At the foot of the pump shaft a small screw lifts coolant to the first impeller when the tank is low. You have its hub; the blade is a separate helix, 31 mm across and about 27 mm high, bored to suit and welded on.

Measure downward from the first impeller's plate, on which the hub's top face bears. The shaft is 12 mm with two flats 8.5 mm apart, and this section ends 32 mm down. An M8 thread goes on to 48 mm, with its relief groove right below the 12 mm section. A washer, 16 mm outside and 8.4 mm inside, and a lock nut take 10.8 mm together and clamp the row with 3.1 kN.

The hub must turn with the shaft without relying on the nut. Coolant, 3,440 rpm, 6,000 a year.

The nut has to press on the hub and not on the end of the 12 mm section, so the hub must be longer than 32 mm. I make it 34.5 mm. It then overhangs by 2.5 mm, and the washer and nut end at 45.3 mm, still on the thread.

The hole follows the shaft's flats: 12.1 mm round and 8.6 mm across. The flats turn the screw and the nut only clamps. A turned blank of 304 tube is broached through for this. The same section over the full length lets the broach pass in one stroke.

An outside of 16 mm covers the washer and leaves at least 1.95 mm of wall. The clamped section is about 107 mm², so 3.1 kN gives 29 MPa. It also leaves the blade 7.5 mm of height on each side to lift with. In 304 the blade can be welded straight on.

The model, in build123d:

```python
"""Priming hub. z runs up from its lower end, on the washer; the first impeller's plate is at z = 34.5."""

from build123d import *

STACK_Z = 52
HUB_Z = 23.5
PITCH = 27
RINGS = 5
SPIGOT_H = 8
CHAMBER_T = 1
STAGES = 3
BACK_Z = 13
SLEEVE_D = 16
SLEEVE_BORE = 12.1
SHOULDERS = [STACK_Z + k * PITCH for k in range(RINGS)]
DECKS = [z - SPIGOT_H + CHAMBER_T for z in SHOULDERS[:STAGES]]
BACKS = [z + BACK_Z for z in DECKS]
HUB_L = BACKS[0] - HUB_Z
SHAFT_D = 12
FLATS = 8.5
UP = (Align.CENTER, Align.CENTER, Align.MIN)


def rod(d, z0, z1, at=((0, 0),), mode=Mode.ADD):
    with Locations(*[(x, y, z0) for x, y in at]):
        Cylinder(d / 2, z1 - z0, align=UP, mode=mode)


def flatted(d, flats, play=0):
    with BuildSketch() as sketch:
        Circle((d + play) / 2)
        Rectangle(2 * d, flats + play, mode=Mode.INTERSECT)
    return sketch.face()


def drive_hole():
    """The hole that takes the shaft's two flats."""
    return flatted(SHAFT_D, FLATS, SLEEVE_BORE - SHAFT_D)


d = SLEEVE_D
height = HUB_L

with BuildPart() as disc:
    rod(d, 0, height)
    extrude(drive_hole(), height, mode=Mode.SUBTRACT)

result = disc.part
```
